The lid closes a round microphone housing that students will poke at, indoors. Take the plane of the lower half's rim as zero height. That half is 104 mm across outside, with a tongue on its rim 101.4 mm across and 1.5 mm high.

Inside, a circuit board's top face is at -0.9 mm. On it stand six microphones at radius 34 mm, every 60 degrees from 0. Each wears a soft rubber boot with a 1.6 mm hole, its top at +1.6 mm. Every microphone should hear only through its own opening, not the air inside the housing. The electronics inside give off 1.5 W, and the warm air has to get out at the top.

Three 2.2 mm tapping screws come up through the board at radius 34 mm, at 90, 210 and 330 degrees, with their tips at +4.5 mm. They hold the lid and should clamp the board too. Quantity: 1,000 a year.

What matters is sealing six microphones without extra parts. Under each port hangs a duct, 5 mm across at its end, with a 1.6 mm bore in line with the boot's hole. It ends at +1.35 mm, so closing the lid squeezes each boot by 0.25 mm.

Three posts reach down to the board's face at -0.9 mm. The screws pull the lid down through them and clamp the board in the same stroke. Their pilot holes end at about +5.1 mm, beyond the screws' tips.

I mould it in ABS, 7 mm high. Everything points along the axis, so the mould has two halves and no slides. The roof is 2.2 mm thick at the slots and 1.8 mm in the slightly sunken middle. Eighteen slots of 7.5 x 2 mm let the warm air out. A rebate in the skirt takes the tongue with 0.45 mm of play a side, which leaves 0.85 mm of skirt outside it.

The part in CadQuery (millimetres):

```python
"""Microphone lid."""

import math
import cadquery as cq

DRAFT = 1
BOARD_T = 1.6
MIC_R = 52
CUP_H = 22
LID_H = 7
MIC_WALL = 2.2
MIC_TONGUE, LID_PLAY = (0.9, 1.5), 0.45  # width and height; play a side
MIC_PORTS, MIC_PORT_R, MIC_PORT_D = 6, 34, 1.6
BOOT = (5.4, 6.4, 2.5)
DUCT_D, BOOT_SQUEEZE = 5, 0.25  # a duct under each port presses on the boot
LID_SLOTS, LID_SLOT_R, LID_SLOT = 18, 42.5, (7.5, 2)
LID_RINGS = (38, 49.5)
TOWER_R = 34
TOWER_H = 19.5
TOWERS = [(TOWER_R * math.cos(math.radians(a)), TOWER_R * math.sin(math.radians(a))) for a in (90, 210, 330)]
PILOT_22 = 1.7
BOSS_22 = 5


def taper(height):
    return height * math.tan(math.radians(DRAFT))


def cones(places, bottom, top, height):
    """A cone, given by its end radii, on each point of a workplane."""
    cone = cq.Solid.makeCone(bottom, top, height)
    return places.eachpoint(lambda loc: cone.moved(loc), True)


lean, inner, under = taper(LID_H), MIC_R - MIC_WALL, LID_H - MIC_WALL
step, board = inner + MIC_TONGUE[0] + LID_PLAY, TOWER_H + BOARD_T - CUP_H
duct = board + BOOT[2] - BOOT_SQUEEZE

top = [(LID_RINGS[1], LID_H), (LID_RINGS[1] - 0.3, LID_H - 0.3), (LID_RINGS[1] - 0.6, LID_H), (LID_RINGS[0], LID_H), (LID_RINGS[0] - 0.4, LID_H - 0.4), (0, LID_H - 0.4)]
lid = (
    cq.Workplane("XZ")
    .polyline([(MIC_R, 0), (MIC_R - lean, LID_H), *top, (0, under), (inner - 0.1, under), (inner, MIC_TONGUE[1] + 0.2), (step, MIC_TONGUE[1] + 0.2), (step, 0)])
    .close()
    .revolve(360, (0, 0, 0), (0, 1, 0))
)
lid = lid.edges("%CIRCLE").edges(">Z").edges(cq.selectors.RadiusNthSelector(-1)).fillet(1.2)
lid = lid.edges("%CIRCLE").filter(lambda e: abs(e.Center().z - under) < 0.001).fillet(0.8)

towers = cq.Workplane("XY", origin=(0, 0, board)).pushPoints(TOWERS)
lid = lid.union(cones(towers, BOSS_22 / 2, BOSS_22 / 2 + taper(under - board), under - board))
lid = lid.cut(cones(towers, PILOT_22 / 2 + 0.05, PILOT_22 / 2 - 0.05, under - board + 0.3))

ports = cq.Workplane("XY", origin=(0, 0, duct)).polarArray(MIC_PORT_R, 0, 360, MIC_PORTS)
lid = lid.union(cones(ports, DUCT_D / 2, DUCT_D / 2 + taper(under - duct), under - duct))
lid = lid.cut(ports.circle(MIC_PORT_D / 2).extrude(LID_H))

slots = (
    cq.Workplane("XY", origin=(0, 0, under))
    .polarArray(LID_SLOT_R, 180 / LID_SLOTS, 360, LID_SLOTS)
    .slot2D(*LID_SLOT)
    .extrude(MIC_WALL)
)
result = lid.cut(slots)
```
